This part carries a mower's engine (39 kg) and generator (8 kg) above the cutting deck. Zero is the mower's middle and the deck rim's lower edge; y runs rearward.

Deck top: z 120, M10 bolts at x ±198, y 0 and 400. Its rim stands to z 123 on a radius of 468 about y 60. Engine face: z 228, crankshaft at y 230.8, four M10 on a 180 square. Generator: same height, y 445.4, boss 25, four M8 on an 80 square.

For the cutter belts, everything slides 18 forward and 8 back; the generator needs the same travel on this part. Jack screws M10 push rearward at x ±168, y −45, z 148, against 3 kN of belt pull.

A clutch hangs below the engine; it needs air, and a hand must reach its plug on the right. Its 5 mm lead needs a clip near y 390. 200 a year.

Engine and deck faces are 108 apart, so the platform is a hat section folded from 4 mm S235: top at z 228, legs at x ±170, feet out to ±218. The legs' front edges lie right behind the jack screws. Each takes 1.5 kN on about 10 × 4, or 38 MPa.

The feet have slots 11 wide with 26 of travel, set 5 rearward so that it divides into 18 forward and 8 back. The generator's slots, set 5 forward, give it the same travel.

Two windows of 150 × 52 in each leg give the clutch air and let a hand reach its plug. Another, 270 × 115, in the top ahead of the engine's bolts saves about 1 kg. The right leg has a 5.5 hole for the lead's clip.

Behind y 443 the feet end and the legs slope upward, to clear the deck's rim. Laser cutting makes every slot in the flat, before four bends.

CAD program (build123d, mm):

```python
"""Engine platform."""

import math
from build123d import *

RIGHT, LEFT = SIDES = (-1, 1)
CLEAR = {3: 3.4, 4: 4.5, 5: 5.5, 6: 6.6, 8: 9, 10: 11, 12: 13}  # clearance holes
SMALL_HOLE = 7  # under this a hole in sheet keeps its edge
EDGE_BREAK = 0.3  # brushed onto the cut edges of sheet that a hand meets; with edge=0 a piece is the blank as cut
PLATE_T, PLATE_R = 4, 4
SPINDLE_Y = 60
DECK_H = 120
ENGINE_Y = SPINDLE_Y + 170.8  # belts XPA 807
GENERATOR_Y = ENGINE_Y + 214.6  # belt XPA 732
PLATFORM_Z, PLATFORM_W, PLATFORM_FOOT, PLATFORM_Y = 228, 340, 48, (-45, 520)
PLATFORM_BOLT_X, PLATFORM_BOLT_Y = 198, (0, 400)
LEG_WINDOW, LEG_WINDOW_Y, LEG_WINDOW_Z = (150, 52), (110, 290), 176  # air for the clutch, and the way to its plug
TOP_WINDOW, TOP_WINDOW_Y = (270, 115), 42  # in the platform, under the engine's cylinder
SLACKEN, TAKE_UP = 18, 8  # travel in the slots, to change a belt and to tighten it
ENGINE_HOLES = 180
GENERATOR_HOLES = 80
LEAD_CLIP_Y = 390


def square(a, b=None):
    return [(i * a / 2, j * (b or a) / 2) for i in SIDES for j in SIDES]


def outline(points, radius=0):
    """A flat face through the points, its corners rounded."""
    with BuildSketch() as sketch:
        with BuildLine():
            Polyline(*points, close=True)
        make_face()
        if radius:
            fillet(sketch.vertices(), radius)
    face = sketch.face()
    return face if face.normal_at().Z > 0 else -face


def bent(corners, t, r):
    """The section of a bent sheet: one face runs through the corners, the metal lies to its left, r is the inside radius."""
    points = [Vector(p) for p in corners]
    ways = [(b - a).normalized() for a, b in zip(points, points[1:])]
    left = lambda way, by: Vector(-way.Y, way.X) * by
    with BuildSketch() as section:
        with BuildLine():
            for by in (0, t):
                at = points[0] + left(ways[0], by)
                for corner, u, v in zip(points[1:], ways, ways[1:]):
                    turn = math.atan2(u.cross(v).Z, u.dot(v))
                    back = (r + t if turn > 0 else r) * math.tan(abs(turn) / 2)
                    start, end = corner - u * back + left(u, by), corner + v * back + left(v, by)
                    Line(at, start)
                    TangentArc(start, end, tangent=u)
                    at = end
                Line(at, points[-1] + left(ways[-1], by))
            Line(points[0], points[0] + left(ways[0], t))
            Line(points[-1], points[-1] + left(ways[-1], t))
        make_face()
    return section.face()


def break_edges(edges, size):
    if size:
        chamfer(edges, size)


def sheet_edges(part, t):
    """The cut edges on both faces of a sheet, but for those of small holes."""
    normals = {}
    for face in part.faces():
        for e in face.edges():
            normals.setdefault(e, []).append(face.normal_at(e @ 0.5))
    return [e for e, (a, *b) in normals.items() if b and a.dot(b[0]) < 0.5 and abs(e.length - t) > 1e-3 and not (e.is_closed and e.length < math.pi * SMALL_HOLE)]


PLATFORM_BOLTS = [(s * PLATFORM_BOLT_X, y) for s in SIDES for y in PLATFORM_BOLT_Y]
TRAVEL, SHIFT = SLACKEN + TAKE_UP, (SLACKEN - TAKE_UP) / 2  # of the platform's slots
P_CLIP_HX = 11.5  # from the bundle's axis to the screw
edge = EDGE_BREAK

x, foot, top = PLATFORM_W / 2, DECK_H + PLATE_T, PLATFORM_Z
with BuildPart() as platform:
    section = bent([(x + PLATFORM_FOOT, foot), (x, foot), (x, top), (-x, top), (-x, foot), (-x - PLATFORM_FOOT, foot)], PLATE_T, PLATE_R)
    extrude(Plane.XZ.offset(-PLATFORM_Y[0]) * section, PLATFORM_Y[1] - PLATFORM_Y[0], dir=(0, 1, 0))
    with BuildSketch():
        with Locations(*[(x, y + SHIFT) for x, y in PLATFORM_BOLTS]):
            SlotCenterToCenter(TRAVEL, CLEAR[10], rotation=90)
        with Locations((0, ENGINE_Y)):
            Circle(70)
            with Locations(*square(ENGINE_HOLES)):
                Circle(CLEAR[10] / 2)
        with Locations((0, TOP_WINDOW_Y)):
            RectangleRounded(*TOP_WINDOW, 20)
        with Locations((0, GENERATOR_Y - SHIFT)):
            SlotCenterToCenter(TRAVEL, 40, rotation=90)
            with Locations(*square(GENERATOR_HOLES)):
                SlotCenterToCenter(TRAVEL, CLEAR[8], rotation=90)
    extrude(amount=top, mode=Mode.SUBTRACT)
    with BuildSketch(Plane.YZ):
        with Locations(*[(y, LEG_WINDOW_Z) for y in LEG_WINDOW_Y]):
            RectangleRounded(*LEG_WINDOW, 15)
    extrude(amount=PLATFORM_W, both=True, mode=Mode.SUBTRACT)
    with BuildSketch(Plane.YZ):
        with Locations((LEAD_CLIP_Y, LEG_WINDOW_Z + P_CLIP_HX)):
            Circle(CLEAR[5] / 2)
    extrude(amount=-PLATFORM_W, mode=Mode.SUBTRACT)
    heel = PLATFORM_BOLT_Y[1] + SLACKEN + 25  # behind it the legs rise over the deck's rim
    extrude(Plane.YZ * outline([(heel, 0), (heel, foot + 14), (PLATFORM_Y[1], top - 40), (PLATFORM_Y[1], 0)]), PLATFORM_W, both=True, mode=Mode.SUBTRACT)
    break_edges(sheet_edges(platform, PLATE_T), edge)

result = platform.part
```
